- Base for the guardrail along one side of a mine truck's deck.
- The guardrail is two hoops of 42 mm steel tube in one line, with their legs at 0, 1,660, 1,750 and 3,410 mm from the front leg, which is the datum.
- Deck: flat steel, 20 mm thick. It ends 50 mm outboard of the legs' line, 180 mm ahead of the front leg and 60 mm behind the last.
- Load: a person falling against the top rail, 1 kN at 900 mm above the base, in or out.
- It should not trip anyone.
- Number: 100 a year.
- Environment: weather, dust, boots.

A leg pushed with 1 kN at 900 mm brings 0.9 kN m to the deck. Welded straight to the deck, a 42 mm tube would have to hold that as a pair of about 21 kN forces across its own width. A strip 80 mm wide moves the deck's weld lines apart and brings them down to about 11 kN.

One strip for all four legs also gives the welder a straight line to set both hoops on. It is 3,480 mm long, 35 mm past the end legs, and stays 10 mm inside the deck's edge, which leaves a ledge for the outer weld.

At 8 mm it is thick enough for the tube's weld and low underfoot. It is laser cut from S355 plate, with corners rounded to 10 mm so that paint holds there.

The part in build123d (millimetres):

```python
"""Side rail foot. x runs rearward along the legs' line, with the front leg at x = -2470 and the last at x = 940; z = 0 lies on the deck."""

import functools
import math
from build123d import *

KEEPER_OUT = 25
LINK_T = 100
SHOULDER = 8
PITCH = {4: 0.7, 12: 1.75, 20: 2.5, 24: 3, 36: 4}
TAP_DEPTH = 70
SHOULDER_SLOPE = math.tan(math.radians(31))  # a bearing's shoulder has the cone of the 118 degree boring tool, and is not faced flat
RAIL_FOOT_W = 80
RAIL_FOOT_T = 8
SIDE_RAIL = (-2470, 940, 3830)
piece = functools.cache


def outline(points):
    """Edges of a closed outline, counter-clockwise: (x, y) is a corner, (x, y, r) an arc about that centre."""
    rings = [(Vector(p[0], p[1]), p[2] if len(p) > 2 else 0) for p in points]
    straights = []
    for (a, ra), (b, rb) in zip(rings, rings[1:] + rings[:1]):
        turn = math.atan2(b.Y - a.Y, b.X - a.X) - math.acos((ra - rb) / (b - a).length)
        out = Vector(math.cos(turn), math.sin(turn))
        straights.append((a + out * ra, b + out * rb))
    with BuildLine() as line:
        for (p, q), (onward, _) in zip(straights, straights[1:] + straights[:1]):
            Line(p, q)
            if (onward - q).length > 1e-6:
                TangentArc(q, onward, tangent=q - p)
    return line.edges()


def rectangle(x0, x1, y0, y1, r=0):
    corners = [(x0 + r, y0 + r), (x1 - r, y0 + r), (x1 - r, y1 - r), (x0 + r, y1 - r)]
    return [(*c, r) for c in corners]


def sketch(shape, holes=(), windows=()):
    """A face: a diameter or an outline, less round holes (x, y, d) and windows (outlines)."""
    cuts = [Face(Wire(outline(w))) for w in windows]
    with BuildSketch() as face:
        if isinstance(shape, list):
            make_face(outline(shape))
        else:
            Circle(shape / 2)
        for d in sorted({h[2] for h in holes}):
            with Locations(*[h[:2] for h in holes if h[2] == d]):
                Circle(d / 2, mode=Mode.SUBTRACT)
        if cuts:
            add(cuts, mode=Mode.SUBTRACT)
    return face.sketch


def noted(builder, **blank):
    """The piece, with a note of its blank and its worked holes for the shop."""
    part = builder.part
    part.blank = blank
    return part


def plate(shape, t, holes=(), taps=(), bores=(), windows=(), pins=(), seats=()):
    """A piece cut from plate, z = 0 to t. pins (x, y, size): a bore with a tapped keeper hole on its +x side.
    seats (x, y, d, depth): a bearing's seat from the top, with a shoulder under it. Thick plate is tapped from the top."""
    bores = [*bores, *((x, y, p.d) for x, y, p in pins)]
    taps = [*taps, *((x + p.d / 2 + KEEPER_OUT, y, 20) for x, y, p in pins)]
    deep = t > LINK_T
    with BuildPart() as part:
        extrude(sketch(shape, [*holes, *bores, *((x, y, d - 2 * SHOULDER) for x, y, d, _ in seats), *((x, y, d - PITCH[d] * deep) for x, y, d in taps)], windows), t, dir=(0, 0, 1))
        for x, y, d, depth in seats:
            drill((x, y, t), (0, 0, -1), d, depth)
            with Locations((x, y, t - depth)):
                Cone(d / 2 - SHOULDER - 1, d / 2, (SHOULDER + 1) * SHOULDER_SLOPE, align=(Align.CENTER, Align.CENTER, Align.MAX), mode=Mode.SUBTRACT)
        if deep and taps:
            with Locations(*[(x, y, t) for x, y, _ in taps]):
                Hole(taps[0][2] / 2, TAP_DEPTH)
    return noted(part, kind="plate", t=t, shape=shape, holes=holes, taps=taps, bores=bores, windows=windows, seats=seats)


def boss(foot, way, d, length, mode=Mode.ADD):
    """Feature: a round boss from foot along way."""
    extrude(Plane(foot, z_dir=way) * sketch(d), length, dir=way, mode=mode)


def drill(mouth, way, d, depth):
    boss(mouth, way, d, depth, Mode.SUBTRACT)


def rail_foot(rail):
    return plate(rectangle(rail[0] - 35, rail[1] + 35, -RAIL_FOOT_W / 2, RAIL_FOOT_W / 2, 10), RAIL_FOOT_T)


@piece
def make_side_rail_foot():
    return rail_foot(SIDE_RAIL)


result = make_side_rail_foot()
```
